A fork truck lifts a robot by a pocket on each side, and this part joins one pocket's strut to the robot's column. Taking the upper front M16 thread in the column as zero, the other two lie 125 mm behind it and 125 mm behind and 60 mm below; the strut, a steel box section to be welded on, lands centred 62 mm behind and 18 mm below, on an area 70 mm long and 54 mm high. Each side lifts up to 4 kN, acting 204 mm out from the strut's foot, with jolts on rough floors; two to a robot make 1,200 a year, and they live indoors in coolant mist.

The lift tries to pull the lower screw off the column: 4 kN × (204 + 13) mm = 0.87 kNm, which over the 60 mm between the screw rows is about 15 kN, light work for an M16 bolt.

S235 welds well; how far the plate bends round the lower screw is to be proved by a test lift. The plate is 12.7 mm thick and laser-cut with its three 17.5 mm holes in one pass; nothing is machined. Powder coating follows the welding.

The outline keeps 22 mm from the hole centres to the outer edges and at least 13 mm round the strut for its weld. About 13 mm also remain between strut and bolt heads. The lower front corner carries no screw, so it is cut off at a slant. Being flat, the same blank serves left and right.

The model, in build123d:

```python
"""Pocket plate. x runs ahead and y up; the upper front screw, zero in the brief, lies at (0, 668)."""

import math
from build123d import *

CLEAR = {3: 3.4, 4: 4.5, 5: 5.5, 6: 6.6, 8: 9, 10: 11, 12: 13.5, 16: 17.5, 20: 22}  # ISO 273
POCKET_BOLTS = [(0, 668), (-125, 668), (-125, 608)]


def area(corners):
    return sum(a[0] * b[1] - b[0] * a[1] for a, b in zip(corners, [*corners[1:], corners[0]])) / 2


def outline(corners):
    """Sketch through corners (x, y) or (x, y, radius)."""
    corners = corners if area(corners) > 0 else corners[::-1]
    with BuildSketch() as sketch:
        Polygon(*[c[:2] for c in corners], align=None)
        for radius in dict.fromkeys(c[2] for c in corners if len(c) == 3 and c[2]):
            fillet([v for v in sketch.vertices() if any(c[2:] == (radius,) and math.dist((v.X, v.Y), c[:2]) < 1e-6 for c in corners)], radius)
    return sketch.sketch


def cut_out(sketch, *holes):
    """A flat blank; holes are (diameter, spots)."""
    with BuildSketch() as blank:
        add(sketch)
        for d, spots in holes:
            with Locations(*spots):
                Circle(d / 2, mode=Mode.SUBTRACT)
    return blank.sketch


POCKET_PLATE_T = 12.7
POCKET_BLANK = cut_out(outline([(22, 690, 14), (-147, 690, 14), (-147, 586, 14), (-90, 586, 20), (22, 626, 14)]), (CLEAR[16], POCKET_BOLTS))

with BuildPart() as plate:
    extrude(POCKET_BLANK, POCKET_PLATE_T)

result = plate.part
```
